The front of a laboratory instrument carries a small name badge, set into its sloping console.

- The console has a flat-floored recess for it, 60 mm wide, 10.5 mm up the slope and 0.4 mm deep, with square corners.
- The recess walls stand vertical while the floor slopes at 20°. The lower wall therefore leans about 0.15 mm over the floor at its top.
- The badge must drop in from above without trimming and lie flat.
- Its edge must not catch a cloth. The console is wiped with 70% ethanol, and samples are spilt on it.
- It is glued to the floor of the recess.
- It carries no load.
- Room temperature is 15 to 30 °C.
- 600 badges are needed a year.

This is a flat label that must fit a shallow recess and stand wiping with alcohol. Polyester film suits both, and a steel-rule die cuts it in one stroke. At 600 a year such a die is enough; a moulded badge would need a mould for a part with no relief.

The outline is 59.4 x 9.9 mm, which leaves 0.3 mm all round at the floor. The lower wall leans in by 0.15 mm, so about half of that gap remains there at the top. A badge cut to the full 10.5 mm would jam under that wall.

The film is 0.5 mm thick in a 0.4 mm recess. Acrylic transfer tape, 0.05 mm thick and laid on the film before it is cut, holds it to the floor; the model leaves the tape out. Only 0.15 mm stands proud with the tape, so a cloth meets almost no edge. The corners are rounded to 1 mm, which keeps them clear of the recess's square corners and leaves no sharp point to lift.

The model, in build123d:

```python
"""Badge, drawn in its place on the console: x runs across, y up the slope, and z = 0 is the console's face."""

from build123d import *

ADD = Mode.ADD


def grown(box, by): return box[0] - by, box[1] + by, box[2] - by, box[3] + by


LABEL_DEPTH = 0.4
BADGE = (-272, -212, 12.5, 23)
FILM = 0.5


def block(x0, x1, y0, y1, z0, z1, mode=ADD, r=0, taper=0, plane=Plane.XY):
    """A rectangle drawn at z0 and extruded to z1."""
    with BuildSketch(plane.offset(z0)) as plan:
        with Locations(((x0 + x1) / 2, (y0 + y1) / 2)):
            RectangleRounded(x1 - x0, y1 - y0, r) if r else Rectangle(x1 - x0, y1 - y0)
    extrude(plan.sketch, z1 - z0, taper=taper, mode=mode)


with BuildPart() as badge:
    block(*grown(BADGE, -0.3), -LABEL_DEPTH, FILM - LABEL_DEPTH, r=1)

result = badge.part
```
